- What it does: closes the rear half of a small 250 °C vial oven, so that nobody touches the hot parts or the wiring.
- Datum: oven bore axis in plan, deck surface z = 0, +x rearward.
- Two inner frames, outer faces at y ±52.5, with M3 threads at x 19, z 25 and 136 on both sides.
- A front cover, 108 wide outside, meets this part at x -2.
- A plastic top plate lies above z 149 on pillars of its own, and must not be loaded.
- The oven's insulation is 80 mm across, round the axis.
- Tower wall behind at x 64, with two screw heads at y ±22, z 6 that stand out to x 61.8.
- Stirrer housing beside the cover, its face at y -54.5, from x 53 rearward and up to z 71.5.
- Cooling air enters and leaves through the front cover.
- Goes on from the rear, before the tower is set. Reagent splashes possible.
- No load but handling. 250 a year.

A U-shaped cover needs only two bends, so I cut it by laser from 1.5 mm DC01 steel and powder-coat it. Plastic would be lighter, but this close to a 250 °C oven I prefer steel.

The sides lie flat on the frames at y ±52.5, which makes the part 108 mm wide outside, flush with the front cover and 0.5 mm clear of the stirrer housing. Its front edges stop 0.2 mm short of the seam, so the two covers don't push each other apart. The back stands at x 61: 3 mm clear of the tower's wall, 0.8 mm clear of its two screw heads, and with 19.5 mm of air between its inner face and the insulation.

The height is 148.5 mm, 0.5 mm short of the underside of the top plate. At the full 149 mm the powder coat alone, about 0.08 mm on each edge, would make the cover some 0.16 mm too tall, and it would push the plate up. Now about 0.3 mm stays free under the plate. OVEN_H itself stays at 149, as the top plate's height hangs on it too. The front cover stands under the same plate, so I ask its designer for 148.5 mm as well. Four 3.4 mm holes take the M3 screws from the sides, where a screwdriver reaches them. I leave the back closed, as vents there would only blow against the tower.

The part in build123d (millimetres):

```python
"""Oven rear."""

from math import radians, sin, tan
from build123d import *

NEAR = (0, -1, 0)
ON = (Align.CENTER, Align.CENTER, Align.MIN)
UNDER = (Align.CENTER, Align.CENTER, Align.MAX)
CLEAR = {3: 3.4, 4: 4.5, 5: 5.5}
PANEL_T = 1.5
OVEN_SEAM = -2
OVEN_REAR = 61
OVEN_HALF = 54
OVEN_H = 149
OVEN_SIDE_SCREWS = [(x, z) for x in (OVEN_SEAM - 21, OVEN_SEAM + 21) for z in (25, 136)]


def profile(*corners, mode=Mode.ADD):
    """A polygon. A corner (x, y, r) is rounded by r, or chamfered by -r if r is negative."""
    points, edges, ends = [Vector(c[0], c[1]) for c in corners], [], []
    for k, (p, corner) in enumerate(zip(points, corners)):
        r = corner[2] if len(corner) > 2 else 0
        u, v = (points[k - 1] - p).normalized(), (points[(k + 1) % len(points)] - p).normalized()
        half = radians(u.get_angle(v)) / 2
        reach = r / tan(half) if r > 0 else -r
        ends.append((p + u * reach, p + v * reach, p + (u + v).normalized() * (r / sin(half) - r) if r > 0 else None))
    for (a, b, middle), following in zip(ends, ends[1:] + ends[:1]):
        if (a - b).length > 1e-6:
            edges.append(Edge.make_line(a, b) if middle is None else Edge.make_three_point_arc(a, middle, b))
        if (following[0] - b).length > 1e-6:
            edges.append(Edge.make_line(b, following[0]))
    face = Face(Wire(edges))
    add(face if face.normal_at().Z > 0 else -face, mode=mode)


def bent(t, *path):
    """The section of a bent sheet along its outside corners, turning left. The inside radius is one thickness, or a corner's third number."""
    points = [Vector(p[0], p[1]) for p in path]
    lefts = [Vector(0, 0, 1).cross(b - a).normalized() for a, b in zip(points, points[1:])]
    outside, inside = [], []
    for k, p in enumerate(points):
        m, n = lefts[max(k - 1, 0)], lefts[min(k, len(lefts) - 1)]
        q = p + (m + n) * (t / (1 + m.dot(n)))
        r = (path[k][2] if len(path[k]) > 2 else t) if 0 < k < len(lefts) else 0
        outside.append((p.X, p.Y, r and r + t))
        inside.append((q.X, q.Y, r))
    profile(*outside, *inside[::-1])


def facing(point, way):
    """The place at a point whose z axis looks that way."""
    return Location(Plane(origin=tuple(point), z_dir=tuple(way)))


def drill(places, way, d, depth, point=False, mode=Mode.SUBTRACT):
    """Holes from places on a face that looks that way."""
    with Locations(*(facing(p, way) for p in places)):
        Cylinder(d / 2, depth, align=UNDER, mode=mode)
        if point:
            with Locations(Location((0, 0, -depth), (180, 0, 0))):
                Cone(d / 2, 0, d / 2 * tan(radians(20)), align=ON, mode=mode)


def on_side(places, y):
    return [(x, y, z) for x, z in places]


with BuildPart() as cover:
    with BuildSketch():
        bent(PANEL_T, (OVEN_SEAM + 0.2, -OVEN_HALF), (OVEN_REAR, -OVEN_HALF), (OVEN_REAR, OVEN_HALF), (OVEN_SEAM + 0.2, OVEN_HALF))
    extrude(amount=OVEN_H - 0.5)  # Stays clear of the top plate, powder coat included
    drill(on_side(OVEN_SIDE_SCREWS[2:], -OVEN_HALF), NEAR, CLEAR[3], 2 * OVEN_HALF)

result = cover.part
```
